The bumper at each end of our robot slides 45 mm back when it touches something, and springs push it out again with 54 N. Please design the pad that it slides on; two carry one bumper of about 3 kg.

Take the bumper's flat, painted underside as height 0. Under it stands an upright 6 mm steel plate whose top edge is at −3 mm. The plate's nose is 18 mm high there and has two M4 threads, 18 mm apart in the direction of sliding and 11 mm down. The pad goes against the plate's face. At rest the bumper's rear edge is 22 mm behind the middle of the threads. Two bolts guide the bumper in fixed plastic sleeves, 36 mm long, with 0.2 mm of play above and below; the sleeves' front ends are 89 mm behind the middle of the threads.

Friction must stay far below the springs' force, without grease, in damp and dust. We need 120 a year.

Two pads carry about 29 N. With acetal on paint, at a friction of 0.25, that makes 7 N against the springs' 54, so the bumper returns without grease. Acetal also takes up hardly any water, so its height stays true in the damp.

The pad is a block 34 mm long, 20 high and 8 thick, milled from plate, with 2 mm corners that don't dig into the paint. At rest the bumper's rear edge is 5 mm behind the pad, so the pad stays covered from the start, and sliding back only covers it further.

Its top stands 3 mm above the steel plate's edge. The guides end its life before that is worn away: their play lets the bumper sink 0.2 + 89 × 0.4 / 36 = 1.2 mm at the pad, and then the sleeves carry it. Its weight would press on their ends with 29 × (89 + 125) / 36 = 172 N in all, and at the same friction rub with 43 N, too near the springs' 54. So change the pads at 1 mm of wear. The screw heads lie beside the pad, over 7 mm below the sliding face, and never touch the bumper. Two 4.5 mm holes take M4 screws; 14 mm of length passes the pad and fills the 6 mm thread. The block fits on either side of the robot.

The part in build123d (millimetres):

```python
"""Slide pad. Takes the bumper's weight off its guide sleeves: 7 N of friction stand against 54 N of the springs."""

from build123d import *

CLEAR = {2: 2.4, 2.5: 2.9, 3: 3.4, 4: 4.5, 5: 5.5, 6: 6.6, 8: 9, 10: 11}
WAYS = {"+X": (1, 0, 0), "-X": (-1, 0, 0), "+Y": (0, 1, 0), "-Y": (0, -1, 0), "+Z": (0, 0, 1), "-Z": (0, 0, -1)}
CUT = Mode.SUBTRACT
DOWN = (Align.CENTER, Align.CENTER, Align.MAX)


def grid(first, second):
    return [(a, b) for a in first for b in second]


def both(size, middle=0):
    return (middle - size, middle + size)


def spots(way, level, points=((0, 0),)):
    """Places on a face that looks along way; the points are the other two coordinates, in the order x, y, z."""
    k = "XYZ".index(way[1])
    return [Location(Plane((*p[:k], level, *p[k:]), x_dir=WAYS["+Y" if k == 0 else "+X"], z_dir=WAYS[way])) for p in points]


SLIDE = (34, 20, 8)
SLIDE_SCREWS = grid(both(9), (-11,))


def outline(*corners):
    """A face from its corners; a third number rounds that corner."""
    face = Face(Wire.make_polygon([c[:2] for c in corners]))
    for corner in corners:
        if len(corner) > 2:
            face = face.fillet_2d(corner[2], [face.vertices().sort_by_distance(corner[:2])[0]])
    return face if face.normal_at().Z > 0 else -face


def box(xs, ys, r=0):
    return outline(*[(*p, r) if r else p for p in ((xs[0], ys[0]), (xs[1], ys[0]), (xs[1], ys[1]), (xs[0], ys[1]))])


def pad(face, axis, span, mode=Mode.ADD):
    """Extrudes a flat face along an axis; the face is drawn in the other two coordinates."""
    plane = {"X": Plane.YZ.offset(span[0]), "Y": Plane.XZ.offset(-span[0]), "Z": Plane.XY.offset(span[0])}[axis]
    extrude(plane * face, amount=span[1] - span[0], dir=WAYS["+" + axis], mode=mode)


def holes(places, d, depth, lead_in=0):
    with Locations(*places):
        Cylinder(d / 2, depth, align=DOWN, mode=CUT)
        if lead_in:
            Cone(d / 2, d / 2 + lead_in, lead_in, align=DOWN, mode=CUT)


def clearance(places, m, depth):
    holes(places, CLEAR[m], depth)


long, high, thick = SLIDE
with BuildPart() as slide:
    pad(box(both(long / 2), (-high, 0), 2), "X", both(thick / 2))
    clearance(spots("+X", thick / 2, SLIDE_SCREWS), 4, thick)

result = slide.part
```
